- Hollow axle that takes a chain drive to a tracked robot's wheels, while a separate 20 mm shaft turns inside it. 160 a year.
- Distances run from the face on which the main wheel seats, outboard positive.
- Wheels: bore 38, from 0 to 19.5; four M5 screws on a 54 circle end at -5.5.
- Fixed housing outside, its nose at -8: 30 mm bore ball bearings at -20 to -13 and -30 to -23 with a rib of the housing, bore 38, between their outer rings, needle inner ring 30 x 35 at -56 to -30, seal lip for 32 mm at -12 to -8.
- Sprocket: bore 30, -72.5 to -60.1; key 5 x 3 x 10 at -71 to -61, sunk 1.9.
- Inside: bush 20 x 23 at -72 to -62, bearing 20 x 32 at 19 to 26, seal 24 x 32 at 27 to 31.
- Four M4 cap screws on a 61 circle, 45° from the M5, must pass the wheel seat.
- 30 N m peak; 4.3 kN through the inner bush. Wet.

Between the 30 mm outside and the 23 mm bush only 3.5 mm of wall is left, and 1.6 under the keyway. That calls for steel: 42CrMo4, turned. Torsion is mild, 11 MPa at 30 N m in the circlip groove, the weakest full ring.

The outboard ball bearing pushes against a 32 mm step at -13, on which the seal also runs. A circlip in a groove 28.6 across, just inboard of -56, holds the needle ring and the other ball bearing. The housing's rib between the two bearings so locates the sleeve both ways.

The wheel flange is 64 across and 6 thick, which gives the M5 threads 5.5 mm and stays 2 mm clear of the housing's nose. The ways for the M4 heads are 8 mm and break out through the rim as open notches.

A 37.96 mm spigot centres both wheels, and its end is bored for the outer bearing and seal. The bore widens outward in steps of 23, 25, 28 and 32, so it can all be bored from one end. The keyway's round ends lie beyond the square key, which drops in before the sprocket slides on.

The part in build123d (millimetres):

```python
"""Wheel sleeve, along z with outboard up. The brief's datum, the face on which the main wheel seats, lies at z = 138."""

import math
from build123d import *

WHEEL_SEAT = 138
WHEEL_PCD = 54
STUB_PCD = 61
SLEEVE_D = 30
SLEEVE_IN = 65.5
PLAY = 0.04
K5 = 0.01
N7 = 0.012


def polar(r, angle, at=(0, 0)):
    return at[0] + r * math.cos(math.radians(angle)), at[1] + r * math.sin(math.radians(angle))


def circle_of(count, pcd, start=0, at=(0, 0)):
    return [polar(pcd / 2, start + 360 * k / count, at) for k in range(count)]


def on(face, level, points=((0, 0),)):
    """Places on a face, z pointing out of it. The points give the other two coordinates in the order x, y, z."""
    k, sign = "XYZ".index(face[1]), 1 if face[0] == "+" else -1
    return [Location(Plane((*p[:k], level, *p[k:]), x_dir=[i == (k + 1) % 3 for i in range(3)], z_dir=[sign * (i == k) for i in range(3)])) for p in points]


def outline(points, plane=Plane.XY, r=0, only=None):
    """A polygon with all its corners rounded, or only those named."""
    with BuildSketch(plane) as s:
        with BuildLine():
            Polyline(*points, close=True)
        make_face()
        if r:
            fillet([s.vertices().sort_by_distance(at)[0] for at in only] if only else s.vertices(), r)
    return s.sketch


def oblong(w, h, r, plane=Plane.XY, at=((0, 0),)):
    with BuildSketch(plane) as s:
        with Locations(*at):
            if 2 * r >= min(w, h):
                SlotOverall(max(w, h), min(w, h), rotation=0 if w > h else 90)
            elif r:
                RectangleRounded(w, h, r)
            else:
                Rectangle(w, h)
    return s.sketch


def level(axis, value):
    """The plane square to an axis; its sketch coordinates are the other two, in the order x, y, z."""
    return {"X": Plane.YZ.offset(value), "Y": Plane.XZ.offset(-value), "Z": Plane.XY.offset(value)}[axis]


def pad(sketch, axis, length, mode=Mode.ADD):
    extrude(sketch, abs(length), dir=[math.copysign(axis == a, length) for a in "XYZ"], mode=mode)


def pocket(sketch, axis, length):
    pad(sketch, axis, length, Mode.SUBTRACT)


def turned(start, outside, bore=(), lead=0.4):
    """Half section of a turned piece, with a lead-in on every free edge. A third number in a step gives it a lead-in of its own."""
    def corners(steps):
        levels = [start] + [s[1] for s in steps]
        return [(s[0] / 2, z, s[2] if len(s) > 2 else lead) for s, a, b in zip(steps, levels, levels[1:]) for z in (a, b)]
    ring = corners(outside) + corners(bore or [(0, outside[-1][1])])[::-1]
    points = []
    for a, (r, z, c), b in zip(ring[-1:] + ring, ring, ring[1:] + ring[:1]):
        u, v = Vector(r - a[0], z - a[1]), Vector(b[0] - r, b[1] - z)
        if r and c and u.cross(v).Z > 0 and min(u.length, v.length) > 2.2 * c:
            points += [Vector(r, z) - u.normalized() * c, Vector(r, z) + v.normalized() * c]
        else:
            points.append(Vector(r, z))
    return outline(points, Plane.XZ)


def spun(points):
    """A solid of revolution about z through (radius, z) points."""
    with BuildPart() as p:
        revolve(outline(points, Plane.XZ), Axis.Z)
    return p.part


def cut(places, tool):
    with Locations(*places):
        add(tool, mode=Mode.SUBTRACT)


def drilled(places, d, depth):
    cut(places, spun([(0, 0), (d / 2, 0), (d / 2, -depth), (0, -depth)]))


def keyseat(d, width, depth, z0, z1, square=False, side=1):
    """DIN 6885 seat on the +x or -x side of a shaft. For a square-ended key its round ends lie beyond the key."""
    pocket(oblong(width, z1 - z0 + width * square, width, level("X", side * (d / 2 - depth)), [(0, (z0 + z1) / 2)]), "X", side * (depth + 1))


with BuildPart() as p:
    revolve(turned(SLEEVE_IN, [(SLEEVE_D + K5, 80.4), (28.6, 82), (SLEEVE_D + K5, 125), (32, WHEEL_SEAT - 6), (64, WHEEL_SEAT), (38 - PLAY, 169)],
                   [(23, 84), (25, WHEEL_SEAT - 4), (28, 157), (32 - N7, 169)]), Axis.Z)
    keyseat(SLEEVE_D, 5, 1.9, 67, 77, square=True)
    drilled(on("+Z", WHEEL_SEAT, circle_of(4, STUB_PCD, 45)), 8, 6)  # ways for the heads of the M4 cap screws
    drilled(on("+Z", WHEEL_SEAT, circle_of(4, WHEEL_PCD)), 5, 6)

result = p.part
```
